- Carries an oil cylinder's 50.3 kN push to a screwed-in striker, with 503 N sideways at its tip, 103.5 ahead. Stroke 20 mm.
- Datum: the piston's front face at full stroke. The mounting face lies 53.5 ahead, the rear cap's outer face 70 behind.
- Bush bores: 32.00 ahead of the piston, 18.00 behind it. The front wiper's lip is 33 ahead, and 53 when retracted; it needs a round rod.
- Piston: 22 mm long with its hub, a 22.00 mm bore for the first 9 mm, with an O-ring 2.5 to 5.2 mm in that seals on the rod, then M20 x 1.5. On the return, oil pulls it off the rod with 5.9 kN.
- Striker: M16 x 1.5, up to 27.7 deep. Its 24 mm nut bears on the rod's end, 69.2 ahead. The rod must be held by spanner there at full stroke.
- Two 18 mm switch targets sit on the tail, up to 51 mm outside the cap.
- Coolant mist and chips; 600 a year.

The push goes through a plain shoulder, from 32 mm down to a 22 mm seat. The M20 thread only holds the piston on for the return. The tail is 18 mm, so it slips through that thread.

At the front, 27 mm flats take up the last 12 mm, wholly outside the mounting face at full stroke. A 2 mm taper leads back to full diameter. Retracted, the wiper still rides 2.2 mm behind it. The nose is the weakest section under the push: about 480 mm² around the M16 hole, so 105 MPa, or 115 with the side load.

The hole is tapped 32 deep, beyond the striker's end. The tail stands 63 mm out of the cap, 12 more than the targets need.

I use 42CrMo4, turned, milled, ground and hard-chromed against chips. The running diameters are made 0.08 under the bushes; 0.02 of chrome all round leaves 0.04 of play. A centre in the tail's end supports it for grinding.

The part in build123d (millimetres):

```python
"""Rod. z = 0 is the nose's end, 69.2 ahead of the piston's front face; z runs back to the tail."""

from math import radians, tan
from build123d import *

STROKE = 20
EDGE = 0.5  # broken edges
LEAD_L = 2
FIT = 0.05  # play of the piston on its seat
ROD_PLAY = 0.08  # half of it is taken up by the chrome
POINT = 140  # drill point
HEAD_H = 43.5
BARREL_H = 58
CAP_H = 22
SPIGOT_H = 10
PISTON_H = BARREL_H - 2 * SPIGOT_H - STROKE
HUB_H = 4
TAIL_D, TAIL_OUT, TAIL_CHAMFER, TAIL_BLEND, CENTRE_D = 18, 63, 1, 2, 5
ROD_D, SEAT_D, SEAT_L = 32, 22, 8.5
NOSE_D, NOSE_L, NOSE_AF = 30, 12, 27  # spanner flats, wholly outside the mounting face at full stroke
FINE = 1.5
RELIEF_W = 2.5
RELIEF_STEP = 1.1
ROD_THREAD, ROD_THREAD_L = 20, PISTON_H + HUB_H - SEAT_L - RELIEF_W
STRIKER_THREAD = 16
LOCK_NUT_H = 14.8
STRIKER_HEAD_H = 7
NOSE_TAP, NOSE_DRILL = 32, 36
STRIKER_OUT = 20  # beyond the mounting face when retracted, at its shortest setting
FACE_Z = STRIKER_OUT + STROKE  # the mounting face
TOP_Z = FACE_Z + HEAD_H + BARREL_H + CAP_H
PISTON_Z = FACE_Z + HEAD_H + SPIGOT_H
NOSE_Z = STRIKER_HEAD_H + RELIEF_W + LOCK_NUT_H
ROD_L, SHOULDER = TOP_Z + TAIL_OUT - NOSE_Z, PISTON_Z - NOSE_Z
THREAD_Z = SHOULDER + SEAT_L + RELIEF_W
UP = (Align.CENTER, Align.CENTER, Align.MIN)
CUT = Mode.SUBTRACT


def disc(d, z, h, mode=Mode.ADD):
    with Locations((0, 0, z)):
        Cylinder(d / 2, h, align=UP, mode=mode)


def turned(outline, mode=Mode.ADD):
    """Revolves an outline of (radius, z) about the axis."""
    with BuildSketch(Plane.XZ) as section:
        Polygon(*outline, align=None)
    revolve(section.sketch, Axis.Z, mode=mode)


def ring(bore, d, z, h, mode=Mode.ADD):
    turned([(bore / 2, z), (d / 2, z), (d / 2, z + h), (bore / 2, z + h)], mode)


def rims(piece, *places):
    """The round edges at each (diameter, z)."""
    return [e for e in piece.edges().filter_by(GeomType.CIRCLE) for d, z in places
            if abs(2 * e.radius - d) < 0.001 and abs(e.arc_center.Z - z) < 0.001]


def point_h(d, angle=POINT):
    return d / 2 / tan(radians(angle / 2))


def blind_hole(d, depth, thread=None, thread_depth=0):
    """What a drill, and a tap after it, take out along +z."""
    with BuildPart() as hole:
        turned([(0, 0), (d / 2, 0), (d / 2, depth), (0, depth + point_h(d))])
        if thread:
            disc(thread, 0, thread_depth)
    return hole.part


with BuildPart() as rod:
    front, seat, tail = ROD_D - ROD_PLAY, SEAT_D - FIT, TAIL_D - ROD_PLAY
    seat_end, thread_end = SHOULDER + SEAT_L, THREAD_Z + ROD_THREAD_L
    turned([(0, 0), (NOSE_D / 2, 0), (NOSE_D / 2, NOSE_L), (front / 2, NOSE_L + LEAD_L), (front / 2, SHOULDER),
            (seat / 2, SHOULDER), (seat / 2, seat_end - LEAD_L), (ROD_THREAD / 2, seat_end),
            (ROD_THREAD / 2, thread_end - TAIL_CHAMFER), (tail / 2, thread_end), (tail / 2, ROD_L - LEAD_L),
            (tail / 2 - TAIL_CHAMFER, ROD_L), (0, ROD_L)])
    ring(ROD_THREAD - 2 * RELIEF_STEP, ROD_D, seat_end, RELIEF_W, CUT)
    chamfer(rims(rod, (NOSE_D, 0), (front, SHOULDER)), EDGE)
    fillet(rims(rod, (tail, ROD_L - LEAD_L)), TAIL_BLEND)
    turned([(0, ROD_L - point_h(CENTRE_D, 60)), (CENTRE_D / 2, ROD_L), (0, ROD_L)], CUT)
    add(blind_hole(STRIKER_THREAD - FINE, NOSE_DRILL, STRIKER_THREAD, NOSE_TAP), mode=CUT)
    with PolarLocations(NOSE_AF / 2, 2):
        Box(NOSE_D, NOSE_D, NOSE_L, align=(Align.MIN, Align.CENTER, Align.MIN), mode=CUT)

result = rod.part
```
